Design the piece that ties together the top of a toaster's heating chamber and carries the upper end of its lift. Datum: the middle, on the end walls' top edges; x runs toward the lever.

- Two bread openings, 140 x 38 mm, at y ±28. No slice may catch on the way up.
- End walls, 0.5 mm, at x ±70.25, with 6 mm tabs at y 0 and ±56.
- Heater cards, 0.5 mm, at y 0 and ±56, with 12 mm tongues at x ±45.
- Grid rails lie in open notches in the wall tops at y ±6 and ±50, and must not jump out.
- Reflectors' outer faces at y ±61.5.
- A 5 mm guide rod at (100, 0) needs its top held sideways.
- Return spring at (100, 19), 10.2 mm across: its upper hook is held at z 6.5 and pulls down 10.7 N.
- Air damper at (104, 34): its body bears from below, with an 8 mm snap spigot.
- The case leaves room to z 8 above the spring, and to x 112.
- Hot air; 200,000 a year.

One stamping can do all of this if the sheet simply runs on past the chamber to the rod, spring and damper. I use 0.8 mm galvanised DX51D from a progressive die; the aluminised grade would bear the heat longer.

The bread openings match the 140 x 38 mm passage, so there is no ledge to catch a slice. The plate between and around them covers the rail notches. Both long edges turn down outside the reflectors with 0.5 mm of play, which stiffens the frame.

The spring needs its anchor above the plate. An 8 mm wide arm steps up to z 6.5 over an opening that clears the coils, and the hook goes round a 4 mm neck between two small slots. At the arm's root, 12.5 mm from the hook, 10.7 N gives about 157 MPa, so I would check samples for lasting set.

The rod's hole is 5.2 mm and the damper's is 8 mm, both punched in the same plate, which keeps their spacing true.

The part in FreeCAD (millimetres):

```python
"""Top frame. Its z counts from the table under the toaster; the brief's datum lies at z 183."""

import FreeCAD as App
import Part
from FreeCAD import Vector

CROWN = 13
SLOT_L = 140
SLOT_W = 38
SLOT_Y = 28
SHEET = 0.5
FRAME_T = 0.8
FRAME_Z = 183
WALL_X = 70
SIDE_Y = 61
TAB_W = 6
TAB_SLOT = 1.3
CARD_T = 0.5
TONGUE_X = 45
TONGUE_W = 12
CARDS_Y = (-2 * SLOT_Y, 0, 2 * SLOT_Y)
WALL_MID = WALL_X + SHEET / 2
ROD_X = 100
ROD_D = 5
GUIDE_T = 1.5
GUIDE_LOW = 94.5
SPRING_Y = 19
ANCHOR_Z = 189.5
DAMPER_AT = (104, 34)
DAMPER_SPIGOT = 8
FOOT_TOP = GUIDE_LOW + GUIDE_T
RETURN_SPRING = dict(wire=0.7, outer=10.2, active_coils=36, free_length=38, fitted_length=ANCHOR_Z - FOOT_TOP - 0.1, ends="hooks")


def round_upright(solid, radius):
    """Fillet the vertical edges of a prism."""
    edges = [e for e in solid.Edges if abs(e.tangentAt(e.FirstParameter).z) > 0.99]
    return solid.makeFillet(radius, edges)


def outline(points, radius):
    """A polygon plate with rounded corners."""
    corners = [Vector(px, py, FRAME_Z) for px, py in points]
    face = Part.Face(Part.makePolygon(corners + corners[:1]))
    return round_upright(face.extrude(Vector(0, 0, FRAME_T)), radius)


def window(x0, x1, y0, y1, radius=0.4):
    """A rounded rectangle between two corners."""
    return outline([(x0, y0), (x1, y0), (x1, y1), (x0, y1)], radius)


def slots(points, length, width, radius):
    """Cutters for rounded rectangular slots, centred on the points."""
    return [
        round_upright(Part.makeBox(length, width, CROWN, Vector(px - length / 2, py - width / 2, FRAME_Z)), radius)
        for px, py in points
    ]


def chassis_slots(tabs):
    """Slots for the walls' tabs and the heater cards' tongues."""
    walls = slots([(way * WALL_MID, y) for way in (-1, 1) for y in tabs], TAB_SLOT, TAB_W + 0.4, 0.4)
    cards = slots([(way * TONGUE_X, y) for way in (-1, 1) for y in CARDS_Y], TONGUE_W + 1, CARD_T + 0.5, 0.4)
    return walls + cards


def hook_slots():
    """The return spring hooks round the neck between these."""
    return slots([(ROD_X - 4.25, SPRING_Y), (ROD_X + 4.25, SPRING_Y)], 4.5, 2, 0.8)


def folded_block(width, height, bottom, radius):
    """A block as long as the chassis, its two long top edges rounded."""
    block = Part.makeBox(2 * WALL_X, width, height, Vector(-WALL_X, -width / 2, bottom))
    edges = [
        e for e in block.Edges
        if abs(e.tangentAt(e.FirstParameter).x) > 0.99 and e.CenterOfMass.z > bottom + height / 2
    ]
    return block.makeFillet(radius, edges)


def round_bends(strip, corners, radius):
    """Fillet the edges of the spring arm whose midpoints are the corners."""
    edges = [e for e in strip.Edges if any(e.CenterOfMass.distanceToPoint(c) < 0.01 for c in corners)]
    return strip.makeFillet(radius, edges)


x, y, z = WALL_X + 6, SIDE_Y + SHEET + 0.5 + FRAME_T / 2, FRAME_Z + FRAME_T / 2
nose, back, room, arm = DAMPER_AT[0] + 7, DAMPER_AT[1] + 7, RETURN_SPRING["outer"] / 2 + 0.8, ANCHOR_Z + FRAME_T / 2
half = FRAME_T / 2
inner, outer = FRAME_T, 2 * FRAME_T  # bend radii

plate = (
    window(-x, x, 1 - SIDE_Y, SIDE_Y - 1, 3)
    .fuse(outline([(0, -18), (x, -18), (nose, -6), (nose, back), (0, back)], 3))
    .cut(window(ROD_X - 12.5, nose + 2, SPRING_Y - room, SPRING_Y + room, 0.6))
)

# sheet folded down along both sides
channel = folded_block(2 * (y + half), 7 + half, z - 7, outer)
hollow = folded_block(2 * (y - half), 7 - half, z - 7, inner)
channel = channel.cut(hollow)

# the return spring hangs on this arm
rise = ROD_X - 10
profile = [
    (x, z - half),
    (rise + half, z - half),
    (rise + half, arm - half),
    (ROD_X + 8.5, arm - half),
    (ROD_X + 8.5, arm + half),
    (rise - half, arm + half),
    (rise - half, z + half),
    (x, z + half),
    (x, z - half),
]
spring_arm = Part.Face(Part.makePolygon([Vector(px, SPRING_Y - 4, pz) for px, pz in profile])).extrude(Vector(0, 8, 0))
spring_arm = round_bends(
    spring_arm,
    [Vector(rise + half, SPRING_Y, z - half), Vector(rise - half, SPRING_Y, arm + half)],
    outer,
)
spring_arm = round_bends(
    spring_arm,
    [Vector(rise - half, SPRING_Y, z + half), Vector(rise + half, SPRING_Y, arm - half)],
    inner,
)

rod_hole = Part.makeCylinder(ROD_D / 2 + 0.1, CROWN, Vector(ROD_X, 0, FRAME_Z))
damper_hole = Part.makeCylinder(DAMPER_SPIGOT / 2, CROWN, Vector(*DAMPER_AT, FRAME_Z))

frame = (
    plate
    .fuse(channel)
    .fuse(spring_arm)
    .cut(chassis_slots(CARDS_Y))
    .cut(slots([(0, -SLOT_Y), (0, SLOT_Y)], SLOT_L, SLOT_W, 2))  # flush with the end walls, so that no slice catches under it
    .cut(rod_hole)
    .cut(hook_slots())
    .cut(damper_hole)
)

result = frame.removeSplitter()
Part.show(result)
```
